In a walking toy, a gear turns the crankshaft. If a child holds a leg, the gear must slip at about 50 mN m and then take up the drive again. This part joins gear and shaft. x is measured along the shaft, in mm.

1. Shaft: steel, 4 across, with a flat 1.5 from its axis.
2. Gear: acetal, x = 1.9 to 4.6, bore 6.45. Its face at 4.6 has six radial notches, 0.7 deep, 1.8 wide at the face, with 45° flanks, out to radius 5.45.
3. A spring, 6.6 inside, presses the gear toward +x with 7 N. The gear has to slide back 0.7 to slip.
4. A crank on the shaft ends at x = 11 and is the only stop on that side.
5. Another wheel passes 3.2 from the shaft's axis between x = 7.9 and 10.6. Before x = 7.4 there is room for 16 across.

Greased, indoors, 100,000 a year.

The slip torque comes from spring, flank angle and radius. With 45° flanks and friction of about 0.25, 7 N gives 7 × 1.67 = 11.7 N round the shaft. At a mean radius of 4.2 mm that is 49 mN m, so six ridges that fill the notches meet the brief.

I mould the part in nylon, which slides well on the acetal gear. The ridges stand on a flange 11 mm across and stop at radius 5.2, short of the notches' ends, so only the flanks bear.

A sleeve of 6.3 mm carries the gear with 0.15 mm of play, which leaves room for the nylon to swell. It runs on to x = -1, inside the spring, so the gear stays guided when it slides back.

On the other side a spacer reaches the crank at x = 11, which backs the part against the spring. It is only 5.9 mm across, because the wheel passes there with about 0.25 mm to spare. The bore has the shaft's flat and fits tightly.

The part in CadQuery (millimetres):

```python
"""Clutch dog."""

import math
import cadquery as cq

SHAFT_D = 4
SHAFT_FLAT = 1.5
CRANK_HUB_X = 13
CRANK_SPIGOT = (6.3, 11)
DOG_X, DOG_D, DOG_SLEEVE, DOG_SPACER, DOG_TEETH, DOG_RISE = 5.3, 11, 6.3, 5.8, 6, 1.4


def dog_ridges():
    """The clutch's radial ridges, with flanks of 45 degrees."""
    ridge = (
        cq.Workplane("ZX", origin=(0, 2, 0))
        .polyline([
            (-DOG_RISE - 0.4, DOG_X + 0.2),
            (-0.2, DOG_X - DOG_RISE),
            (0.2, DOG_X - DOG_RISE),
            (DOG_RISE + 0.4, DOG_X + 0.2),
        ])
        .close()
        .extrude(DOG_D / 2 - 0.3 - 2)
    )
    return [ridge.rotate((0, 0, 0), (1, 0, 0), 360 * k / DOG_TEETH) for k in range(DOG_TEETH)]


def keyed(start, end, grow=0):
    """The crankshaft's section, with its flat toward +z."""
    r, flat = SHAFT_D / 2 + grow, SHAFT_FLAT + grow
    half = math.sqrt(r**2 - flat**2)
    return (
        cq.Workplane("YZ", origin=(start, 0, 0))
        .moveTo(-half, flat)
        .threePointArc((0, -r), (half, flat))
        .close()
        .extrude(end - start)
    )


spacer_r = (DOG_SPACER + 0.1) / 2
spacer_tip_r = spacer_r - (CRANK_SPIGOT[1] - DOG_X - 2) * math.tan(math.radians(0.6))

dog = (
    cq.Workplane("XY")
    .polyline([
        (-1, 0),
        (-1, DOG_SLEEVE / 2 - 0.4),
        (-0.5, DOG_SLEEVE / 2),
        (DOG_X, DOG_SLEEVE / 2),
        (DOG_X, DOG_D / 2),
        (DOG_X + 2, DOG_D / 2),
        (DOG_X + 2, spacer_r),
        (CRANK_SPIGOT[1], spacer_tip_r),  # the crank at x = 11 drives it to its place, and backs it against the spring
        (CRANK_SPIGOT[1], 0),
    ])
    .close()
    .revolve(360, (0, 0, 0), (1, 0, 0))
)
for ridge in dog_ridges():
    dog = dog.union(ridge)
dog = dog.cut(keyed(-2, CRANK_HUB_X, -0.01))

result = dog
```
